This wheel returns the toothed belt at the undriven end of a cleaning robot's track. 400 are needed a year.

1. The belt is HTD 8M, 70 mm wide, and needs 36 teeth here.
2. A V guide runs along the belt's middle: 12 mm wide at its root, 5 mm high, each flank leaning in 0.3 mm per mm. It alone keeps the belt on the wheel.
3. The wheel turns on two 6902 bearings (15 × 28 × 7 mm) on a fixed axle. A shoulder holds their inner rings 20 mm apart, centred on the belt.
4. The frame sides stand 74 mm apart.
5. Both belt runs together pull with up to 872 N, at 70 rpm.
6. It works outdoors, in wash water.

Toothed pulley bar in 6061-T6 comes with the 36 grooves already in it, so the wheel is sawn off 70 mm wide and turned. The guide's groove is 13 mm wide at the mouth and 5.4 mm deep, which leaves 0.5 mm beside the guide and 0.4 mm under it.

Recesses of 76 mm from both sides leave a 34 mm web and a rim of 3.75 mm under the tooth grooves. The web stands under the guide's groove; without it only 1.75 mm of rim would remain there. Six 16 mm holes lighten the web and leave 5 mm round the bearings.

The two bearing seats are bored to 27.99 mm for a press fit, with a 24 mm bore between them as their shoulders.

The part in FreeCAD (millimetres):

```python
"""Idler sprocket."""

import FreeCAD as App
import Part
from FreeCAD import Vector
from math import cos, radians, sin

X, Y, Z = Vector(1, 0, 0), Vector(0, 1, 0), Vector(0, 0, 1)
CHAMFER = 0.4
SEAT_PRESS = 0.01


def polar(length, angle):
    return Vector(length * cos(radians(angle)), length * sin(radians(angle)), 0)


def ring_of(radius, count=4, start=0):
    return [polar(radius, start + 360 * k / count) for k in range(count)]


def guide_groove(above):
    """Mouth, floor and depth of the groove in a wheel that runs so far above the root of the track's guide."""
    mouth, depth = GUIDE_W + 1 - 2 * GUIDE_TAPER * above, GUIDE_H + 0.4 - above
    return mouth, mouth - 2 * GUIDE_TAPER * depth, depth


TRACK_W = 70
TEETH = 36
SPROCKET_D, GROOVE_W, GROOVE_DEPTH = 90.3, 5.2, 3.4
GUIDE_W, GUIDE_H, GUIDE_TAPER = 12, 5, 0.3  # V guide along the middle of the belt, which runs in both sprockets and in every roller
RECESS_D, WEB_W, WEB_HOLE_D, WEB_HOLE_R, WEB_HOLES = 76, 34, 16, 27, 6
RECESS = (RECESS_D, (TRACK_W - WEB_W) / 2)
BORE = [RECESS, (28 - SEAT_PRESS, 7), (24, WEB_W - 14), (28 - SEAT_PRESS, 7), RECESS]


def contour(steps, chamfer):
    """(radius, z) along the steps (diameter, length) of a bore. Corners that stand out are chamfered."""
    z, points = 0, []
    for k, (d, length) in enumerate(steps):
        r = d / 2
        low = chamfer if k == 0 or steps[k - 1][0] > d else 0
        high = chamfer if k == len(steps) - 1 or steps[k + 1][0] > d else 0
        if low:
            points.append((r + low, z))
        points += [(r, z + low), (r, z + length - high)]
        if high:
            points.append((r + high, z + length))
        z += length
    return points


def revolved(points):
    """A solid turned about Z from corners (radius, z)."""
    corners = [Vector(r, 0, z) for r, z in points]
    face = Part.Face(Part.makePolygon(corners + corners[:1]))
    return face.revolve(Vector(0, 0, 0), Z, 360)


def vee():
    """The groove for the track's guide, round the middle of a wheel."""
    mouth, floor, depth = guide_groove(0)
    flank = [(SPROCKET_D / 2 + 1, mouth / 2 + GUIDE_TAPER), (SPROCKET_D / 2 - depth, floor / 2)]
    middle = TRACK_W / 2
    return revolved([(r, middle - z) for r, z in flank] + [(r, middle + z) for r, z in flank[::-1]])


def toothed_bar():
    """Toothed bar stock, HTD 8M."""
    r = GROOVE_W / 2
    root = SPROCKET_D / 2 - GROOVE_DEPTH
    outside = SPROCKET_D / 2 + 1
    groove = Part.Wire([
        Part.Arc(Vector(root + r, r, 0), Vector(root, 0, 0), Vector(root + r, -r, 0)).toShape(),
        Part.LineSegment(Vector(root + r, -r, 0), Vector(outside, -r, 0)).toShape(),
        Part.LineSegment(Vector(outside, -r, 0), Vector(outside, r, 0)).toShape(),
        Part.LineSegment(Vector(outside, r, 0), Vector(root + r, r, 0)).toShape(),
    ])
    cutter = Part.Face(groove).extrude(Z * TRACK_W)
    grooves = [cutter.rotated(Vector(0, 0, 0), Z, 360 * k / TEETH) for k in range(TEETH)]
    return Part.makeCylinder(SPROCKET_D / 2, TRACK_W).cut(grooves)


piece = toothed_bar()
piece = piece.cut(revolved([(0, 0)] + contour(BORE, CHAMFER) + [(0, TRACK_W)]))
piece = piece.cut(vee())
piece = piece.cut([
    Part.makeCylinder(WEB_HOLE_D / 2, WEB_W + 1, p + Z * (RECESS[1] - 0.5))
    for p in ring_of(WEB_HOLE_R, WEB_HOLES, 30)
])

result = piece
Part.show(result)
```
